The drawer of a delivery robot has a thin steel bin whose front needs a finished face on the left, from a seam 84 mm right of the centre line round to the left flank. Measured from the robot's upright axis, the bin's front and its 45° facet lie 248 mm out and its side 200 mm out, with a slide 12.7 mm thick on that side and a fixed post that starts 106 mm ahead of the axis, 213 mm out; the bin is 396 mm high, the cabinet's opening ends 238 mm to the left, and a recessed pull, 105.6 mm wide and 31 mm high, sits in the middle of the top edge. Hands lean on the face with up to 130 N, the outside should show no screws, and a dented face must be cheap to remake; 100 a year.

The bin carries the load, so the face only has to cover it and resist dents. It is 2 mm 5052, bonded to the bin's front and facet, which gives a clean outside and a large glue area.

Two 45° bends are enough. The first follows the bin's facet. The second turns a return rearward 220 mm from the centre line, past the slide, so that the slide's end is hidden. The return stops 108 mm ahead of the axis, 2 mm short of the post, and clears the opening by some 18 mm as the drawer runs.

The face is as high as the bin. A notch in its top edge, 106 wide and 31 deep, takes the pull.

It is cut by laser and bent on standard tools, so remaking one costs a blank, a coat and the work of parting the old bond. The cut edges are broken 0.3 before powder coating, as fingers reach them at every loading.

The part in build123d (millimetres):

```python
"""White fascia."""

import math
from build123d import *

REAR, RIGHT_REAR, RIGHT, RIGHT_FRONT, FRONT, LEFT_FRONT, LEFT, LEFT_REAR = range(0, 360, 45)
HALF = 250  # centre to each face
CORNER = HALF * math.tan(math.radians(22.5))  # half the width of a face
DECK_Z = 880  # top of the deck over the floor
SKIRT_Z = 30  # ground clearance
SKIN_T = 2
SEAM = 0.4  # between two panels
EDGE_BREAK = 0.3  # on the cut edges of the panels that a hand meets
SEAM_Y = 84  # where the white panels meet the black ones
BROW = 100  # height of the skins over the drawer
BAND = 20  # gap under the brow
PAN_T = 4
PAN_TOP = SKIRT_Z + PAN_T
PILLAR_L = 160
PLATE_T = 3
CHASSIS_Z = PAN_TOP + PILLAR_L
CHASSIS_TOP = CHASSIS_Z + PLATE_T
FLOOR_Z = CHASSIS_TOP + PILLAR_L
FLOOR_TOP = FLOOR_Z + PLATE_T
FASCIA_Y, FASCIA_END = 220, -108
DRAWER_Z, DRAWER_TOP = FLOOR_TOP + 4, DECK_Z - BROW - BAND
PULL_W = 106
PULL_H = 31


def face_plane(face, reach=HALF, z=0):
    """On one of the cabinet's faces: x runs along it, y up, z outward."""
    c, s = math.cos(math.radians(face)), math.sin(math.radians(face))
    return Plane((reach * c, reach * s, z), (-s, c, 0), (c, s, 0))


def corner(face, reach=HALF):
    """The corner at the anticlockwise end of a face."""
    at = face_plane(face, reach).from_local_coords((CORNER * reach / HALF, 0, 0))
    return at.X, at.Y


def bent(points, t):
    """Section of a bent sheet. One face runs through the points, the metal lies to their left, inside radius t."""
    p = [Vector(q) for q in points]
    ways = [(b - a).normalized() for a, b in zip(p, p[1:])]
    lefts = [Vector(-w.Y, w.X) for w in ways]
    edges = [Edge.make_line(p[0], p[0] + lefts[0] * t), Edge.make_line(p[-1], p[-1] + lefts[-1] * t)]
    for depth in (0, t):
        at = p[0] + lefts[0] * depth
        for k in range(1, len(p) - 1):
            turn = math.atan2(ways[k - 1].cross(ways[k]).Z, ways[k - 1].dot(ways[k]))
            radius = 2 * t if turn > 0 else -t
            centre = p[k] - ways[k - 1] * radius * math.tan(turn / 2) + lefts[k - 1] * radius
            a, b, c = (centre - n.normalized() * (radius - depth) for n in (lefts[k - 1], lefts[k - 1] + lefts[k], lefts[k]))
            edges += [Edge.make_line(at, a), Edge.make_three_point_arc(a, b, c)]
            at = c
        edges.append(Edge.make_line(at, p[-1] + lefts[-1] * depth))
    return Face(Wire.combine(edges)[0])


def deburred(sheet, t, size):
    """Breaks the outline and the windows of a sheet, on both its faces; size 0 leaves it as cut."""
    if not size:
        return sheet
    normals = {}
    for face in sheet.faces():
        for edge in face.edges():
            if not edge.is_closed and abs(edge.length - t) > 0.01:
                normals.setdefault(edge, []).append(face.normal_at(edge @ 0.5))
    with BuildPart() as part:
        add(sheet.chamfer(size, None, [edge for edge, pair in normals.items() if abs(pair[0].dot(pair[-1])) < 0.1]))
    return part.part


DRAWER_H = DRAWER_TOP - DRAWER_Z
FASCIA_KNEE = FASCIA_Y - HALF * math.sqrt(2)
edge = EDGE_BREAK

with BuildPart() as part:
    with BuildSketch():
        add(bent([(-HALF, SEAM_Y - SEAM / 2), corner(FRONT), (FASCIA_KNEE, -FASCIA_Y), (FASCIA_END, -FASCIA_Y)], SKIN_T))
    extrude(amount=DRAWER_H)
    with Locations((-HALF, 0, DRAWER_H)):
        Box(10, PULL_W, 2 * PULL_H, mode=Mode.SUBTRACT)

result = deburred(part.part, SKIN_T, edge)
```
